Each of a drone's six arms is a tube that folds down from the hub. Design the fitting on the tube's inner end. Datum: the hub bracket's upright stop face on the tube's axis, x outward, z up.

- Tube: 35 mm outside, up to 35.1; it must come off for repair. An 8 mm cable and up to two thin leads run through it and a 26 mm bore in the bracket.
- Bracket face: 44 mm wide, z = -31 to 20. Below is a fork 20 mm wide with a 6 mm pin at x = -7, z = -24. The bracket's lower edge is rounded to 7 mm about this pin, so that the arm can fold through 90 degrees. The pin runs in bushes 8 mm outside, with 1 mm flanges.
- Latch: two noses of 3 mm radius pull toward the bracket at x = 11, z = 28. The latch hook leaves x = -2 to 11 free, up to z = 39, and rests at x = 19, z = 20. The closed lever stops on the fitting at x = 31 to 39, z = 20.
- The latch's play must be adjustable.
- The rotor lifts 120 N at x = 504.
- Outdoors, with pesticide. 4,800 a year.

The rotor's moment about the pin is 120 N x 511 mm = 61 N m, so the fitting is one solid piece, milled from 6061 and anodised.

A 9 mm flange faces the bracket. Two M5 set screws in it, at z = 15.5, bear on the stop face with 0.78 kN each and take up the latch's play. Below, a tongue 17.8 mm wide leaves 0.2 mm in the fork once both bush flanges are in. Above, a lip 25 mm wide rises to z = 32.5 inside the hook, with a shallow groove where the noses seat.

The tube enters a 35.15 mm bore, 61 mm deep, so the largest stock tube slides home. A 5 mm floor stops it, and a 30 mm throat lets the cables through. A slit underneath and two M3 pinch screws close the bore on the tube. Threads for two cross screws fix its angle. The outside is 40 mm round, which puts the hook's rest and the lever's stop at z = 20.

CAD program (CadQuery, mm):

```python
"""Arm sleeve."""

from math import cos, radians, sin
import cadquery as cq

CLEAR = {2: 2.4, 3: 3.4, 4: 4.5, 5: 5.5}
TUBE_SCREW = 2.5
LEAD_IN = 0.5
BRACKET_W = 44
CABLE_CHAMFER = 1
PIVOT = (-7, -24)
BUSH_D = 8
TONGUE_W, TONGUE_R = 17.8, 6.5
FLANGE_T, FLANGE_TOP, FLANGE_BOTTOM = 9, 20.5, -30.5
SLEEVE_D, SLEEVE_L, SLEEVE_FLOOR = 40, 66, 5
PINCH_X, PINCH_Z, PINCH_R, PINCH_W = (25, 56), -24, 4.5, 14
KEEL_Z, KEEL_R, ROOT_R, SPOT_FACE = -20.5, 10.5, 4.2, 6
SLIT_W, SLIT_SAW, SLIT_FROM = 1.5, 40, (29, -36)
TUBE_SCREW_X, SLEEVE_THROAT = 33, 30
STOP_SCREWS = ((17, 15.5), (-17, 15.5))  # two M5 set screws in the flange take up the latch's play
LEVER_PIN = (19, 27)
LATCH_W = 25
NOSE_R, NOSE_REACH, OVER_CENTRE = 3, 8, 8  # the closed lever's nose stands 8 degrees above the level of its pin; passing that level springs the hook 0.08 more
NOSE = (-NOSE_REACH * cos(radians(OVER_CENTRE)), NOSE_REACH * sin(radians(OVER_CENTRE)))
LIP_TOP, LIP_RELIEF = 32.5, 4.5
TUBE_D = 35
SLEEVE_BORE = TUBE_D + 0.15  # the largest stock tube slides home, past the end of the slit

LIP_SEAT = (LEVER_PIN[0] - NOSE_REACH, LEVER_PIN[1] + NOSE[1])

keel_h = -FLANGE_BOTTOM - 1
keel = cq.Workplane("YZ").center(0, -keel_h / 2).rect(PINCH_W, keel_h).extrude(SLEEVE_L)
sleeve = (
    cq.Workplane("YZ")
    .circle(SLEEVE_D / 2)
    .extrude(SLEEVE_L)
    .union(keel)
    .edges(cq.selectors.BoxSelector((1, -PINCH_W / 2 - 1, PINCH_Z), (SLEEVE_L - 1, PINCH_W / 2 + 1, -1)))
    .fillet(KEEL_R)
)

# they leave two pinch lugs on the keel
lugs = (
    cq.Workplane("XZ")
    .pushPoints([(x, PINCH_Z) for x in PINCH_X])
    .circle(PINCH_R)
    .extrude(SLEEVE_D, both=True)
)
gaps = (
    cq.Workplane("XZ")
    .center(FLANGE_T + SLEEVE_L / 2, KEEL_Z - SLEEVE_D / 4)
    .rect(SLEEVE_L, SLEEVE_D / 2)
    .extrude(SLEEVE_D / 2, both=True)
    .cut(lugs)
    .edges(cq.selectors.BoxSelector((FLANGE_T - 1, -1, KEEL_Z - 0.5), (SLEEVE_L, 1, KEEL_Z + 0.5)))
    .fillet(ROOT_R)
)
sleeve = sleeve.cut(gaps)

lip = (
    cq.Workplane("YZ")
    .center(0, (LIP_TOP + FLANGE_TOP) / 2)
    .rect(LATCH_W, LIP_TOP - FLANGE_TOP)
    .extrude(FLANGE_T)
)
flange = (
    cq.Workplane("YZ")
    .center(0, (FLANGE_TOP + FLANGE_BOTTOM) / 2)
    .rect(BRACKET_W, FLANGE_TOP - FLANGE_BOTTOM)
    .extrude(FLANGE_T)
    .edges("|X")
    .fillet(3)
    .union(lip)
    .edges(
        cq.selectors.BoxSelector(
            (1, -LATCH_W / 2 - 1, FLANGE_TOP - 0.5),
            (FLANGE_T - 1, LATCH_W / 2 + 1, FLANGE_TOP + 0.5),
        )
    )
    .fillet(ROOT_R)
)
sleeve = sleeve.union(flange)

# the tongue
tongue = (
    cq.Workplane("XZ")
    .moveTo(0, PIVOT[1] + TONGUE_R)
    .lineTo(PIVOT[0], PIVOT[1] + TONGUE_R)
    .threePointArc((PIVOT[0] - TONGUE_R, PIVOT[1]), (PIVOT[0], PIVOT[1] - TONGUE_R))
    .lineTo(0, PIVOT[1] - TONGUE_R)
    .close()
    .moveTo(*PIVOT)
    .circle(BUSH_D / 2)
    .extrude(TONGUE_W / 2, both=True)
)
sleeve = sleeve.union(tongue)

# the groove in the lip, in which the lever's noses seat
groove = (
    cq.Workplane("XZ")
    .center(LIP_SEAT[0], LIP_SEAT[1] - LIP_RELIEF / 2)
    .slot2D(LIP_RELIEF + 2 * NOSE_R, 2 * NOSE_R, 90)
    .extrude(BRACKET_W / 2, both=True)
)
sleeve = sleeve.cut(groove)

# the bore for the tube, with the cable's throat behind it
bore = (
    cq.Workplane("XY")
    .polyline(
        [
            (0, 0),
            (0, SLEEVE_THROAT / 2 + CABLE_CHAMFER),
            (CABLE_CHAMFER, SLEEVE_THROAT / 2),
            (SLEEVE_FLOOR, SLEEVE_THROAT / 2),
            (SLEEVE_FLOOR, SLEEVE_BORE / 2),
            (SLEEVE_L - LEAD_IN, SLEEVE_BORE / 2),
            (SLEEVE_L, SLEEVE_BORE / 2 + LEAD_IN),
            (SLEEVE_L, 0),
        ]
    )
    .close()
    .revolve(360, (0, 0, 0), (1, 0, 0))
)
sleeve = sleeve.cut(bore)

# the slit runs out as the saw leaves it
slit = (
    cq.Workplane("XZ")
    .center(SLEEVE_L, SLIT_FROM[1])
    .slot2D(2 * (SLEEVE_L - SLIT_FROM[0]) + SLIT_SAW, SLIT_SAW)
    .extrude(SLIT_W / 2, both=True)
)
sleeve = sleeve.cut(slit)

# the pinch screws
pinch = cq.Workplane("XZ", origin=(0, -PINCH_W / 2, 0)).pushPoints([(x, PINCH_Z) for x in PINCH_X])
sleeve = (
    sleeve.cut(pinch.circle(3 / 2).extrude(-(PINCH_W + 2)))
    .cut(pinch.circle(CLEAR[3] / 2).extrude(-PINCH_W / 2))
    .cut(pinch.circle(SPOT_FACE / 2).extrude(3))
)

tube_screw = (
    cq.Workplane("XZ")
    .center(TUBE_SCREW_X, 0)
    .circle(TUBE_SCREW / 2)
    .extrude(SLEEVE_D / 2, both=True)
)
stop_screws = cq.Workplane("YZ").pushPoints(STOP_SCREWS).circle(5 / 2).extrude(FLANGE_T)
sleeve = sleeve.cut(tube_screw).cut(stop_screws)

result = sleeve
```
